Above the lower spindle bearing of a turbomolecular pump, a coil spring of 2.3 mm wire, 24 mm outside, pushes the bearing's outer ring down with 48 N, and this part lies between the two. It sits in a greased bore of 28.008 mm that narrows to 25 mm at a shoulder 2.4 mm above the bearing; when an inrush of air lifts the rotor, it has to meet that shoulder after 0.3 to 0.5 mm, against at most 0.1 N/mm² on a disc of 150 mm, or 1,770 N. The bearing's inner ring, 17.1 mm across, and a 16 mm tube turn at 48,000 rpm in the middle and must stay clear, in clean gas under vacuum, in 1,000 pumps a year.

This ring passes the spring's force on and acts as a stop. At 2 mm thick it leaves 2.4 − 2 = 0.4 mm of lift. It is 27.8 mm across, 0.1 mm clear all round, so it slides with the bearing.

Under the shoulder it overlaps from 25 to 27.8 mm, an area of π(13.9² − 12.5²) = 116 mm². The worst inrush presses there with 1,770/116 = 15 MPa, far below the roughly 200 MPa at which 304 stainless yields.

The hole is 19 mm. That is just under the spring's inside diameter of 19.4 mm, so the wire rests on metal over its full width, and it stays 0.95 mm clear of the turning inner ring. I turn the ring from 304, which needs no coating in the vacuum.

The model, in FreeCAD:

```python
"""Thrust ring."""

import FreeCAD as App
import Part
from FreeCAD import Vector

BEARING_OD = 28
THRUST_T = 2

THRUST_RING = (9.5, BEARING_OD / 2 - 0.1, 0, THRUST_T)


def make_ring(r0, r1, z0, z1):
    base = Vector(0, 0, z0)
    outside = Part.makeCylinder(max(r0, r1), z1 - z0, base)
    inside = Part.makeCylinder(min(r0, r1), z1 - z0, base)
    return outside.cut(inside)


result = make_ring(*THRUST_RING)
Part.show(result)
```
